This is the rear bottom member of a welded instrument frame. Sizes are from the front left corner of the sheet sill that covers the frame's base, at the sill's top, z up; the frame itself begins at x = 1.2 and y = 67. It is welded between side members 70 mm high, whose inner faces are at x = 36.2 and 1,463.8. The back panel lies against it at y = 748.8 with M4 screws at x = 120, 540, 960 and 1,380, z = -35. Rubber feet with M5 studs go in from below at x = 100, 750 and 1,400, y = 731.3, and one foot may push up with 400 N. An M4 earth screw is needed on top at x = 560. One floor sheet is welded to its front, and another laps 8 mm onto its top. One goes into each of 120 frames a year.

I saw this member from S235 box section, 35 x 70 x 2 mm and 1,427.6 mm long, to fit between the side members and match their height.

The worst case is an uneven support, with the middle foot pushing up 400 N and the ends held. The moment is 400 x 1,427.6 ÷ 4 = 143,000 N mm and the stress 19 MPa. Deflection is about 0.45 mm; a 35 mm square tube would give 2.4 mm.

A 2 mm wall is too thin for a good thread, so every screw gets a blind rivet nut: three M5 below, four M4 in the back face and one M4 on top. Their holes are countersunk so that the nuts lie flush and the back panel sits flat. Holes are drilled in a jig before welding. The earth screw's seat is left uncoated for contact.

The part in build123d (millimetres):

```python
"""Back base."""

from build123d import *

SKIN, TUBE_WALL, TUBE_R = 1.2, 2, 3
RIVET_NUTS, RIVET_SINK = {3: (5, 7.5, 3.5), 4: (6, 8.5, 4.5), 5: (7, 10, 5.5)}, 1.3  # hole, length as set and length of thread; the head lies flush
WIDTH = 1500
DEPTH = 750
SILL_H = 70
POST = 35
BASE_Z = -SILL_H / 2
SPAN = (SKIN + POST, WIDTH - SKIN - POST)
BACK_Y = DEPTH - SKIN - POST / 2
FEET_X = (100, 750, 1400)
ROOF_SCREWS_X = (120, 540, 960, 1380)
FRAME_EARTH = (560, BACK_Y, 0)
SUB, ON = Mode.SUBTRACT, (Align.CENTER, Align.CENTER, Align.MIN)
X, Y, Z = Vector(1, 0, 0), Vector(0, 1, 0), Vector(0, 0, 1)
SIDE = Plane.YZ


def at(point, way=Z, along=None):
    """A place at the point with its z along way and its x along along."""
    return Plane(Vector(point), x_dir=along or (Y if abs(way.X) > 0.5 else X), z_dir=way).location


def grid(xs, ys, zs):
    xs, ys, zs = [v if isinstance(v, (tuple, list)) else (v,) for v in (xs, ys, zs)]
    return [(x, y, z) for x in xs for y in ys for z in zs]


def rounds(points, d, length, way=Z, mode=Mode.ADD):
    with Locations(*[at(p, way) for p in points]):
        Cylinder(d / 2, length, align=ON, mode=mode)


def holes(points, d, depth, way=-Z):
    rounds(points, d, depth, way, SUB)


def lead_ins(points, d, size, way=-Z):
    """Chamfers of 45 degrees at the mouths of bores."""
    with Locations(*[at(p, way) for p in points]):
        Cone(d / 2 + size, d / 2, size, align=ON, mode=SUB)


def prism(plane, sketch, start, end, mode=Mode.ADD):
    """The sketch, extruded from start to end along the remaining axis."""
    way = Vector(*map(abs, plane.z_dir))
    extrude(Pos(way * min(start, end)) * (plane * sketch), amount=abs(end - start), dir=way, mode=mode)


def tube(plane, u, v, start, end, centre=(0, 0)):
    """Box section u by v."""
    with BuildSketch() as section:
        with Locations(centre):
            RectangleRounded(u, v, TUBE_R)
            RectangleRounded(u - 2 * TUBE_WALL, v - 2 * TUBE_WALL, TUBE_R - TUBE_WALL, mode=SUB)
    prism(plane, section.sketch, start, end)


def wall_holes(points, d, way):
    holes(points, d, TUBE_WALL, way)


def nut_seats(points, d, way):
    """Countersunk holes in a tube's wall, for blind rivet nuts."""
    wall_holes(points, RIVET_NUTS[d][0], way)
    lead_ins(points, RIVET_NUTS[d][0], RIVET_SINK, way)


with BuildPart() as base:
    tube(SIDE, POST, SILL_H, *SPAN, (BACK_Y, BASE_Z))
    nut_seats(grid(FEET_X, BACK_Y, -SILL_H), 5, Z)
    nut_seats(grid(ROOF_SCREWS_X, DEPTH - SKIN, BASE_Z), 4, -Y)
    nut_seats([FRAME_EARTH], 4, -Z)

result = base.part
```
